The levers and cranks of a wiper linkage need a ball for a link to pivot on. The ball is 12 mm across, its centre 10 mm above the face of a 5 mm thick steel arm that has an 8 mm hole. The link's socket reaches to 7.2 mm above that face and swivels by 8°, and a foam ring between socket and arm needs a flat face about 17 mm wide. In the worst stall the link puts 2,000 N sideways on the ball, and the stud must not loosen in its hole. There is road spray about. Each wiper unit takes two, so 100,000 a year.

Sideways load on a ball 10 mm up makes the neck's root the critical place. With an 8 mm neck it sees 2,000 × 7.5 / 50 = 300 MPa; a 1 mm radius at the root and 1.5 mm under the ball soften the changes of section. Annealed C10C yields at only about 200 MPa, so the neck relies on the hardness that cold heading gives: upset from 10 mm wire to the ball's 12 mm, it yields at about 400 MPa. The stud must not be annealed afterwards.

The stud is cold headed in C10C, so the shank can be riveted without cracking. Ball and neck are turned, then it is zinc plated. Riveting swells the shank to fill the 8 mm hole and forms a head 11 mm wide and 1.5 mm thick behind the arm.

The 17.5 mm collar is wider than the ball, so a hollow anvil can pass over the ball and take the riveting force on the collar. The collar also spreads the tilting load on the arm and gives the foam ring its flat face.

The model, in CadQuery:

```python
"""Ball stud."""

import math
import cadquery as cq

ARM_T = 5
RIVET_D = 8
BALL_D, BALL_HIGH, BALL_TOP, COLLAR_D, COLLAR_T = 12, 10, 15.3, 17.5, 1.5  # a hollow anvil bears on the collar while a stud is set
NECK_D, NECK_R, ROOT_R = 8, 1.5, 1  # the neck, and its radii at ball and collar
RIVET_HEAD_D, RIVET_HEAD_T, RIVET_PLAY = 11, 1.5, 0.2  # a shank has this play until riveting swells it


def ball_line(collar_d, collar_t):
    """Half section of a ball, from its flat crown over the neck to the rim of its collar."""
    ball, neck = BALL_D / 2, NECK_D / 2
    waist = BALL_HIGH - math.sqrt((ball + NECK_R) ** 2 - (neck + NECK_R) ** 2)
    crown = (math.sqrt(ball**2 - (BALL_TOP - BALL_HIGH) ** 2), BALL_TOP)
    share = ball / (ball + NECK_R)
    throat = ((neck + NECK_R) * share, BALL_HIGH + (waist - BALL_HIGH) * share)
    return (
        cq.Workplane("XZ")
        .moveTo(0, BALL_TOP)
        .lineTo(*crown)
        .threePointArc((ball, BALL_HIGH), throat)
        .tangentArcPoint((neck, waist), relative=False)
        .lineTo(neck, collar_t + ROOT_R)
        .tangentArcPoint((neck + ROOT_R, collar_t), relative=False)
        .lineTo(collar_d / 2, collar_t)
    )


def ball_on_collar(collar_d, collar_t=COLLAR_T):
    return (
        ball_line(collar_d, collar_t)
        .lineTo(collar_d / 2, 0)
        .lineTo(0, 0)
        .close()
        .revolve(360, (0, 0), (0, 1))
    )


riveted = True

stud = ball_on_collar(COLLAR_D)
if riveted:
    shank = cq.Workplane("XY").circle(RIVET_D / 2).extrude(-ARM_T)
    head = cq.Workplane("XY", origin=(0, 0, -ARM_T)).circle(RIVET_HEAD_D / 2).extrude(-RIVET_HEAD_T)
    stud = stud.union(shank).union(head)
else:
    shank = RIVET_D - RIVET_PLAY
    length = (RIVET_D**2 * ARM_T + RIVET_HEAD_D**2 * RIVET_HEAD_T) / shank**2
    stud = stud.union(cq.Workplane("XY").circle(shank / 2).extrude(-length))

result = stud
```
